Design the insulator that takes a 35 kV conductor through a transformer's cover. Heights are from its foot's underside, which sits on a gasket over a 110 mm hole.

- Four clamps hold the foot. Their toes press 25 mm up and reach in to 80 mm from the axis; their heels, of fixed height, stand at 91.5 mm and set the gasket's squeeze. Their M10 x 55 bolts, on a 200 mm circle with heads seated at 37 mm, must lift out.
- The conductor is 20 mm, papered to 28. A 6 mm cross pin at -219 mm keeps it from turning, and oil must get in there.
- A 54 mm washer at -224 mm and a cap on a 47 mm gasket at +554 mm squeeze the piece with 2.1 kN.
- 200 kV impulse, 85 kV for a minute; creepage 25 mm/kV at 40.5 kV; 320 mm of air.
- Outdoors above, hot oil below. Lifting legs pass 197 mm from the axis.

480 a year.

Creepage shapes the outside: 25 × 40.5 = 1013 mm is wanted. Nine sheds, 250 and 215 mm across in turn, stand on a 136 mm core. A small and a large one together add about 263 mm of surface, so the four pairs above the first shed give 1050 mm by themselves. Large rims stand 17.5 mm outside the small ones, so drips fall clear of them. Tops slope at 22° or more, and undersides fall toward the rim, where water drops off.

The first rim is 103 mm up, which lets the 55 mm bolts lift out beneath it.

Glazed porcelain stands weather and oil. It is turned from a pugged blank, then glazed and fired. Firing alters sizes, and the clamps' heels are fixed, so the foot is ground to 25 mm. Its rim is ground too, to 180 mm across: firing can leave it some 3%, or 5 mm, too wide, and the heels give it only 3 mm. Both ends are left long and ground to -224 and +554 mm, where washer and cap belong: 3% of the 778 mm between them is 23 mm. The slot is cut last, with a diamond wheel, so that grinding the end takes none of its depth.

The 30 mm bore leaves 1 mm of oil round the paper. A 6.6 mm slot across the lower end holds the pin and admits oil. The tail clears its hole by 2 mm a side.

The part in build123d (millimetres):

```python
"""HV porcelain."""

import math
from build123d import *

FOOT_T = 25
BORE = 30
HV = dict(hole=110, circle=200, claws=4, foot=180, neck=150, core=136, tail=224, spring=10, top=554, first=109, sheds=(250, 215) * 4 + (250,), rises=(52, 43))
STEM_PIN_UP = 5


def outline(corners):
    """A face through corners (x, y) or (x, y, radius)."""
    if sum(a[0] * b[1] - a[1] * b[0] for a, b in zip(corners, [*corners[1:], corners[0]])) < 0:
        corners = corners[::-1]
    with BuildSketch() as sketch:
        Polygon(*[c[:2] for c in corners], align=None)
        for radius in sorted({c[2] for c in corners if c[2:] and c[2]}):
            fillet([v for v in sketch.vertices() if any(c[2:] == (radius,) and math.dist(c[:2], (v.X, v.Y)) < 1e-4 for c in corners)], radius)
    return sketch.sketch


def turned(profile):
    """A profile of (r, z) or (r, z, radius), revolved about z."""
    with BuildPart() as part:
        with BuildSketch(Plane.XZ):
            add(outline(profile))
        revolve(axis=Axis.Z)
    return part.part


def porcelain(hole, foot, neck, core, tail, top, first, sheds, rises, **_):
    profile = [(BORE / 2, -tail), (hole / 2 - 16, -tail, 4), (hole / 2 - 2, -50), (hole / 2 - 2, 0), (foot / 2, 0, 2), (foot / 2, FOOT_T, 2), (neck / 2, FOOT_T, 3)]
    z = first
    for k, shed in enumerate(sheds):
        profile += [((core if k else neck) / 2, z + 2, 4), (shed / 2, z - 6, 3), (shed / 2, z + 4, 4)]
        if k < len(sheds) - 1:
            profile.append((core / 2, z + 4 + (shed - core) / 5, 4))
            z += rises[k % 2]
    with BuildPart() as part:
        add(turned(profile + [(27, top - 16, 4), (27, top, 2), (BORE / 2, top)]))
        with BuildSketch(Plane.XZ):
            with Locations((0, -tail)):
                SlotCenterToCenter(2 * STEM_PIN_UP + 2, 6.6, rotation=90)  # takes the pin that keeps the stem from turning, and lets the oil in
        extrude(amount=hole / 2, both=True, mode=Mode.SUBTRACT)
    return part.part


result = porcelain(**HV)
```
